The single lit push button of a household litter box, pressed with a finger many times a day; 20,000 are needed each year. Heights are from the plane that touches the outside of the box at the button, positive toward the user; the bezel's flange seats 1.2 mm behind it. The bezel's front opening is 58.6 mm across and ends at 1.8 mm. Behind it, from -1.2 to -12 mm, the bore is 60.6 mm. A plate with a 52 mm hole closes the back at -12.
On the axis, a switch has its free tip at -9.5 mm; it needs 2 N, makes after 1.0 mm and allows 0.6 mm more. Green lamps sit round the switch on a board at -14.5 mm. The button must not fall out, and a hard push must not crush the switch.

Light has to pass and knocks must not crack it, so the button is moulded in green polycarbonate. It is a hollow cap 58 mm across with a domed front about 2 mm thick, open behind so that the lamps reach the whole face.

Its skirt widens to 59.9 mm behind the bezel's 58.6 mm opening. That step of 0.65 mm a side keeps it in. The skirt ends at -10.9 mm, so it meets the back plate after 1.1 mm. A thin stem in the middle ends at -9.8 mm and keeps the switch pressed by 0.3 mm. At the stop the switch is pressed by 1.4 mm: past the 1.0 mm where it makes, and short of the 1.6 mm where it would be crushed. That holds for a push in the middle. A push 20 mm off it tips the cap, and the skirt lands on that side with the switch pressed by only 0.85 mm; it then takes about 6 N, not 2 N, to make. Close to the rim a light push does nothing. For a button that a finger may push anywhere, this is a miss, and the stop must move from the skirt to the middle. A tube round the switch, 12 mm inside and 14 mm outside, must end at -13.4 mm, so that it meets the board after 1.1 mm; the skirt must end at -10.0 mm, and the lamps must stand outside the tube. A push in the middle then still presses the switch by 1.4 mm. A push near the rim tips the cap about the far side of the step, 30 mm from the axis, until the tube lands: the middle sinks by 1.1 x 30 / 37 = 0.9 mm, which presses the switch by 1.2 mm, and it makes. The skirt sinks by 1.8 mm on that side and stays clear of the plate, 2.0 mm away.

A gate mark on the skirt could rub in the bore. The skirt therefore has a flat on one side, 29.3 mm from the axis and 1 mm inside the bore. The cap can shift sideways by 0.3 mm, so a mark up to 0.7 mm high stays clear of the bezel. The wall is thickened inside behind the flat.

The part in build123d (millimetres):

```python
"""Button."""

import functools
from build123d import *

WALL = 3
DRAFT = 1
RIB_DRAFT = 0.55
ROUND = WALL / 2
BEZEL_R, LENS_R, LENS_H, BEZEL_H, BEZEL_SEAT = 36, 29, 9, 1.8, -1.2
BEZEL_BORE = 30.3
BEZEL_BACK = -12
HOUSING_T = 2.5
BUTTON_TRAVEL = 1.1
GATE_FLAT = 29.3  # on the button's skirt; it lies 1 inside the bezel's bore, as room for the gate's vestige
TACT_H = 4.7


def outline(points):
    """A sketch through corners (x, y) or (x, y, radius)."""
    with BuildSketch() as sketch:
        with BuildLine():
            Polyline(*[p[:2] for p in points], close=True)
        make_face()
        for x, y, radius in (p for p in points if len(p) > 2 and p[2] > 0):
            fillet(sketch.vertices().sort_by_distance((x, y, 0))[0], radius)
    face = sketch.sketch.face()
    return face if face.normal_at().Z > 0 else -face


def oblong(x0, x1, y0, y1, radius=0):
    return outline([(x0, y0, radius), (x1, y0, radius), (x1, y1, radius), (x0, y1, radius)])


def prism(face, root, tip, draft=0.0, on=Plane.XY, mode=Mode.ADD):
    """The face extruded from root to tip, narrowing by the draft."""
    face = on.offset(root).from_local_coords(face if tip > root else -face)
    extrude(face, abs(tip - root), taper=draft, mode=mode)


def pad(x0, x1, y0, y1, root, tip, radius=0, draft=DRAFT, on=Plane.XY, mode=Mode.ADD):
    prism(oblong(min(x0, x1), max(x0, x1), min(y0, y1), max(y0, y1), radius), root, tip, draft, on, mode)


def turned(points, at=((0, 0),), on=Plane.XY, mode=Mode.ADD):
    """A profile (r, z) revolved about the plane's normal, at each of the places."""
    body = Solid.revolve(Plane.XZ.from_local_coords(points if isinstance(points, Face) else outline(points)), 360, Axis.Z)
    add([body.moved(on.location * Pos(x, y)) for x, y in at], mode=mode)


@functools.cache
def lens_profile():
    foot, stem = BEZEL_BACK + BUTTON_TRAVEL, BEZEL_BACK - HOUSING_T + TACT_H
    with BuildSketch() as sketch:
        with BuildLine():
            crown = TangentArc((0, LENS_H), (LENS_R - 0.2, BEZEL_H + 0.4), tangent=(1, 0))
            skirt = Polyline(crown @ 1, (LENS_R, BEZEL_SEAT), (BEZEL_BORE - 0.35, BEZEL_SEAT), (BEZEL_BORE - 0.2, foot), (LENS_R - 0.8, foot), (LENS_R - 1.8, 0.4))
            hollow = TangentArc((1.3, LENS_H - 2.1), skirt @ 1, tangent=(1, -0.02))
            Polyline(hollow @ 0, (1.1, stem), (0, stem), (0, LENS_H))
        make_face()
        fillet(sketch.vertices().sort_by_distance(skirt @ 1)[0], ROUND)
    return sketch.sketch.face()


foot = BEZEL_BACK + BUTTON_TRAVEL
with BuildPart() as button:
    turned(lens_profile())
    pad(GATE_FLAT - 1.9, GATE_FLAT - 0.7, -7.5, 7.5, BEZEL_SEAT, foot, draft=RIB_DRAFT)  # keeps the wall behind the flat
    pad(GATE_FLAT, BEZEL_R, -LENS_R, LENS_R, 0, foot, draft=RIB_DRAFT, mode=Mode.SUBTRACT)

result = button.part
```
